Two small windows in the sloping front of a show drone give access to service contacts, and this cover keeps rain out of them and comes off by hand once its screw is out. It lies in a recess 1.9 mm deep and 16.3 mm high, 19.5 mm wide at the bottom and 24 mm at the top, with 3 mm corners; from the M3 threaded hole in its floor, the recess reaches 7 mm down and 9.3 mm up, and the windows, 4.6 x 10 mm, are centred 6.6 mm to each side and 1.8 mm up. A 1 mm foam seal behind the cover needs 30% of squeeze, the screw's head is 6.2 mm across, and 20,000 are made a year.

The squeeze on the foam settles the section. If the screw pulled on foam alone, the cover would bow and the squeeze would depend on the hand that tightens it. So a round land, 5.6 mm across, stands 0.7 mm behind the plate and meets the recess's floor. The screw clamps plastic on plastic, and the 1 mm foam is left at 0.7 mm.

With a 1.2 mm plate the cover then lies flush in the 1.9 mm recess. It has 0.25 mm of play all round, and its shape, wider at the top, shows which way up it goes.

A tab 5 mm wide stands 1.2 mm proud and runs 2.7 mm past the lower edge, for a fingernail. It widens to a disc under the screw's head, and the hole is 3.2 mm. The cover is injection moulded in PC-ABS, and the cavity forms the tab without a slide.

Past the lower edge the tab's underside is raised by 0.5 mm. Level with the plate's face it would lie flat on the shell, and a nail would find no gap but the 0.3 mm at most that the foam lifts the cover once the screw is out. With the step it finds 0.5 to 0.8 mm, and a nail is about 0.5 mm thick. The tab is 0.7 mm thick there, and the mould's core forms the step, still without a slide.

The model, in CadQuery:

```python
"""Hatch. z = 0 is the plate's outer face and y runs up the slope; the screw's axis is at y = -0.8."""

import math
import cadquery as cq

DRAFT = 1
HATCH_WIDE = (19, 23.5)
HATCH_SPAN = (-7.5, 8.3)
HATCH_R = 2.8
HATCH_THICK = 1.2
HATCH_SCREW = -0.8
HATCH_HEAD = 6.2
HATCH_TAB = 5
HATCH_TAB_END = -10.2
HATCH_TAB_THICK = 1.2
HATCH_NAIL = 0.5  # gap between the tab's overhang and the shell
HATCH_LAND = (5.6, 0.7)
HATCH_DEEP = HATCH_THICK + HATCH_LAND[1]


def tan(degrees):
    return math.tan(math.radians(degrees))


def both_sides(points):
    """An outline from its right half."""
    return list(points) + [(-x, y) for x, y in reversed(points)]


hatch = (
    cq.Workplane("XY")
    .polyline(both_sides([(HATCH_WIDE[0] / 2, HATCH_SPAN[0]), (HATCH_WIDE[1] / 2, HATCH_SPAN[1])]))
    .close()
    .extrude(-HATCH_THICK)
    .edges("|Z")
    .fillet(HATCH_R)
)

# pull tab
tab = (
    cq.Workplane("XY")
    .center(0, (HATCH_TAB_END + HATCH_SCREW) / 2)
    .rect(HATCH_TAB, HATCH_SCREW - HATCH_TAB_END)
    .extrude(HATCH_TAB_THICK)
    .edges("|Z")
    .fillet(0.6)
)
head = cq.Workplane("XY").center(0, HATCH_SCREW).circle(HATCH_HEAD / 2 + 0.1).extrude(HATCH_TAB_THICK)
hatch = hatch.union(tab.union(head))

# room for a fingernail under the tab's overhang
nail = cq.Workplane("XY").box(HATCH_TAB + 1, 4, HATCH_NAIL, centered=(True, True, False))
hatch = hatch.cut(nail.translate((0, HATCH_SPAN[0] - 2, 0)))

# the screw clamps on this land
land_high = HATCH_DEEP - HATCH_THICK / 2
land = cq.Solid.makeCone(
    HATCH_LAND[0] / 2,
    HATCH_LAND[0] / 2 + land_high * tan(DRAFT),
    land_high,
    pnt=cq.Vector(0, HATCH_SCREW, -HATCH_DEEP),
    dir=cq.Vector(0, 0, 1),
)
hatch = hatch.union(cq.Workplane(obj=land))

screw_hole = cq.Workplane("XY").center(0, HATCH_SCREW).circle(1.6).extrude(3, both=True)
result = hatch.cut(screw_hole)
```
